This piece closes the rear of a gas torch's barrel and keeps its three tubes in place. The barrel is a stainless sleeve, 28.6 mm outside and 26.2 mm inside; its rear edge is the datum. One 6.35 mm tube runs on the axis, and two 4.7 mm tubes run 9.2 mm from it, 80 degrees apart. All are stainless and are silver-brazed to the tail, which holds no gas itself. The torch slides through a clamping ring with a 28.8 mm bore. To keep the nozzle off the plate, the torch must stop when the ring's rear face is 15 mm behind the datum, even if it is pushed with 150 N. It gets warm, and 150 are needed each year.

Round outside, three holes inside and a brazed joint to stainless: brass bar, turned and then drilled, suits all of it.

A spigot 26.1 mm in diameter and 6 mm long enters the sleeve with a gap thin enough for silver solder to fill. Behind it the tail keeps the barrel's 28.6 mm for 15 mm, so the ring slides from sleeve to tail without a step.

Then comes a shoulder 31.1 mm across and 3 mm thick. It overlaps the ring's bore by 1.1 mm all round. A 150 N push on that edge is about 1.4 MPa, so it can stay this small. Its rear edge is chamfered for the hand.

The tube holes are 6.4 and 4.8 mm, which again leaves a solder gap, and run through the full 24 mm to hold the tubes straight. The thinnest wall, between an outer hole and the spigot's surface, is 1.4 mm.

The model, in FreeCAD:

```python
"""Torch tail."""

import math
import FreeCAD as App
import Part
from FreeCAD import Vector

INCH = 25.4
ARM_BACK = 168
NOZZLE = (-19, 80)
HANGER_T = INCH * 5 / 8
TORCH_D = INCH * 1.125
TORCH_H = 74
RING_H = ARM_BACK - HANGER_T
HEAD_L = 51
SLEEVE_L = 47
TAIL_L = 18
SPIGOT_L = 6
SPIGOT_D = 26.1
TAIL_STOP = RING_H + HANGER_T - NOZZLE[0] - TORCH_H - HEAD_L - SLEEVE_L  # this shoulder keeps the nozzle off the plate
TUBE_SEAT = 6.4
FEED_SEAT = 4.8
TUBE_R = 9.2
FUEL_ANGLE = -110
PREHEAT_ANGLE = 170


def polar(r, degrees):
    return r * math.cos(math.radians(degrees)), r * math.sin(math.radians(degrees))


TUBES = [(0, 0), polar(TUBE_R, FUEL_ANGLE), polar(TUBE_R, PREHEAT_ANGLE)]
TAIL_HOLES = [(TUBE_SEAT, TUBES[:1]), (FEED_SEAT, TUBES[1:])]
TAIL_OUTLINE = [(SPIGOT_D - 1, -SPIGOT_L), (SPIGOT_D, 0.5 - SPIGOT_L), (SPIGOT_D, 0), (TORCH_D, 0), (TORCH_D, TAIL_STOP),
                (TORCH_D + 2.5, TAIL_STOP), (TORCH_D + 2.5, TAIL_L - 1), (TORCH_D + 0.5, TAIL_L)]


def drill(part, table):
    """Cuts a hole table into the part that is being built."""
    holes = [Part.makeCylinder(d / 2, TAIL_L + SPIGOT_L + 1, Vector(x, y, -SPIGOT_L - 0.5))
             for d, at in table for x, y in at]
    return part.cut(holes)


def half_section(outline):
    """The face that is revolved into a turned outline."""
    points = [Vector(0, 0, outline[0][1])]
    points += [Vector(d / 2, 0, z) for d, z in outline]
    points += [Vector(0, 0, outline[-1][1]), points[0]]
    return Part.Face(Part.makePolygon(points))


tail = half_section(TAIL_OUTLINE).revolve(Vector(0, 0, 0), Vector(0, 0, 1), 360)
tail = drill(tail, TAIL_HOLES)

result = tail
Part.show(result)
```
